This part carries the cable terminals of a 289 A load bank. Positions are (right, up) from its middle, seen from the cables, in mm.
- It stands square on a switchgear plate at +145, by three 4.8 tapping screws, 20 behind its face, at heights 0 and ±168.
- Four copper bars, 30 high and 5 thick, pass through at 102.5, heights 118, 58, -2 and -62. Keep 15 clear.
- M8 insulators: (-69, 118), (-24, 58), (21, -2), (66, -62).
- M12 earth stud: (-65, -137); M8 earth bolts 32 below, 30 and 52 above it.
- Snap-in terminal block, cutout 22.2 x 50.4: (65, -127).
- Barriers: 4.2 screws 20 above and below (-137, 103), (-92, 48), (-47, -12), (-2, -72).
- Cover pillars, M5: -85 and 70, heights 147 and -91.
- Brace, 4.8 screws: (-136, 158), (-136, -152).
- Terminal nuts: 68 N m. 200 a year.

Steel that closes round one phase at 289 A is heated by its field. All four bars therefore share one window, 41 x 246 mm, where their currents cancel. It leaves 18 mm round the bars.

The bracket is 290 mm wide and 376 mm high, laser cut and folded from 2 mm galvanised steel, which needs no paint under its earth connections. A 34 mm flange on the right takes the three screws into the switchgear plate. Another along the bottom, and a 24 mm lip folded forward along the top, stiffen the sheet against a push or pull on the terminals.

Holes follow their fixings. Bolts pass through clearance holes: 9 mm for the insulators and earth bolts, 13.5 mm for the earth stud. The barriers and the brace have pilot holes of 3.3 and 3.8 mm for tapping screws. The cover's pillars get 6.4 mm holes for M5 clinch nuts, as the cover's screws, undone in service, can turn the pillars with them, and 2 mm sheet holds too little thread.

The model, in OpenSCAD:

```openscad
// Terminal bracket. All four bars pass through one window, so that no steel closes round a single phase.

$fn = 96;
eps = 0.01;

STOUT = 2;
CLEARANCE = [[3, 3.2], [4, 4.5], [5, 5.5], [6, 7], [8, 9], [10, 10.5], [12, 13.5], [16, 17], [22, 22.5]];
CLINCH_5 = [8.7, 2, 6.4];  // body across, body high, hole
TAPPING_PILOT = [[4.2, 3.3], [4.8, 3.8]];
PLATE_Y = 310;
BAR_W = 30;
BAR_T = 5;
BAR_PAST_STUD = 18;
// L1, L2, L3, N
BAR_V = [-95, -155, -215, -275];
STUD_Y = [560, 515, 470, 425];
BARRIER_V = [-110, -165, -225, -285];
BARRIER_GAP = 3;
BARRIER_SCREW_X = 11;
BARRIER_SCREW_PITCH = 40;
COVER_PILLAR_Y = [385, 540];
COVER_PILLAR_V = [-66, -304];
INSULATOR_H = 40;
STUD_OVERHANG = 36;
TERMINAL_W = 290;
TERMINAL_H = 376;
TERMINAL_V = -213;
TERMINAL_FLANGE = 34;
TERMINAL_LIP = [266, 24];  // the bracket's top edge, folded over the bars: length, width
TERMINAL_SCREW_INSET = 20;
BRACE_LEG = 22;
BRACE_Y = 605;
BRACE_V = -210;
BRACE_PITCH = 310;
BRACE_END = 8;
EARTH_Y = 520;
EARTH_V = -350;
EARTH_TAPS = [-32, 30, 52];
AUX_Y = 390;
AUX_V = -340;
AUX_CUTOUT = [22.2, 50.4];

// A place in the cubicle (depth y, height v), seen on the face of the bracket.
function within(y, v) = [PLATE_Y + TERMINAL_W / 2 - y, v - TERMINAL_V];

END_INSULATORS = [for (i = [0:3]) within(STUD_Y[i] - STUD_OVERHANG, BAR_V[i])];
BRACE_TO_BRACKET = [for (j = [-1, 1]) within(BRACE_Y - BRACE_LEG + BRACE_END, BRACE_V + j * BRACE_PITCH / 2)];
EARTH_STUD = within(EARTH_Y, EARTH_V);
AUX_BLOCK = within(AUX_Y, AUX_V);
BARRIER_HOLES = [for (i = [0:3], j = [-1, 1])
    within(STUD_Y[i] + BAR_PAST_STUD + BARRIER_GAP + BARRIER_SCREW_X, BARRIER_V[i] + j * BARRIER_SCREW_PITCH / 2)];
COVER_PILLARS = [for (y = COVER_PILLAR_Y, v = COVER_PILLAR_V) within(y, v)];
EARTH_BOLTS = [for (v = EARTH_TAPS) EARTH_STUD + [0, v]];

function arc(centre, r, from, to, steps = $fn / 4) =
    [for (i = [0:steps]) let (a = from + (to - from) * i / steps) centre + r * [cos(a), sin(a)]];

// The section of a sheet folded down at its edge; the inside radius is one thickness.
module folded(t, height) {
    polygon(concat(
        [[-t, -t], [-t, 0]],
        arc([0, -2 * t], 2 * t, 90, 0),
        [[2 * t, -height], [t, -height]],
        arc([0, -2 * t], t, 0, 90)
    ));
}

// A square fold on the edge of a sheet that lies under z = 0, left of the line from start to end.
// The height is outside; way 1 folds it up.
module flange(start, end, t, height, way = -1) {
    along = end - start;
    translate([start.x, start.y, 0])
        rotate([0, 0, atan2(along.y, along.x) - 90])
            translate([0, norm(along), 0])
                rotate([90, 0, 0])
                    linear_extrude(norm(along))
                        if (way > 0)
                            translate([0, -t]) mirror([0, 1]) folded(t, height);
                        else
                            folded(t, height);
}

module holes(places, d) {
    for (p = places)
        translate([p.x, p.y, -STOUT - eps])
            cylinder(d = d, h = STOUT + 2 * eps);
}

window = within(PLATE_Y + INSULATOR_H + BAR_T / 2, (BAR_V[0] + BAR_V[3]) / 2);
left = -TERMINAL_W / 2;
right = TERMINAL_W / 2 - 2 * STOUT;
root = TERMINAL_H / 2 - 2 * STOUT;

difference() {
    union() {
        translate([left, -root, -STOUT])
            cube([right - left, 2 * root, STOUT]);
        flange([left, -root], [right, -root], STOUT, TERMINAL_FLANGE);
        flange([right, -root], [right, root], STOUT, TERMINAL_FLANGE);
        flange([left + TERMINAL_LIP[0], root], [left, root], STOUT, TERMINAL_LIP[1], 1);
    }

    translate([0, 0, -STOUT - eps])
        linear_extrude(STOUT + 2 * eps) {
            translate(window)
                offset(r = 5)
                    square([BAR_T + 36 - 10, BAR_V[0] - BAR_V[3] + BAR_W + 36 - 10], center = true);
            translate(AUX_BLOCK)
                square(AUX_CUTOUT, center = true);
        }

    holes(concat(END_INSULATORS, EARTH_BOLTS), lookup(8, CLEARANCE));
    holes([EARTH_STUD], lookup(12, CLEARANCE));
    holes(BARRIER_HOLES, lookup(4.2, TAPPING_PILOT));
    holes(COVER_PILLARS, CLINCH_5[2]);
    holes(BRACE_TO_BRACKET, lookup(4.8, TAPPING_PILOT));

    // screws to the switchgear plate
    for (j = [-1:1])
        translate([TERMINAL_W / 2 - STOUT - eps, j * (TERMINAL_H / 2 - 20), -TERMINAL_SCREW_INSET])
            rotate([0, 90, 0])
                cylinder(d = lookup(5, CLEARANCE), h = STOUT + 2 * eps);
}
```
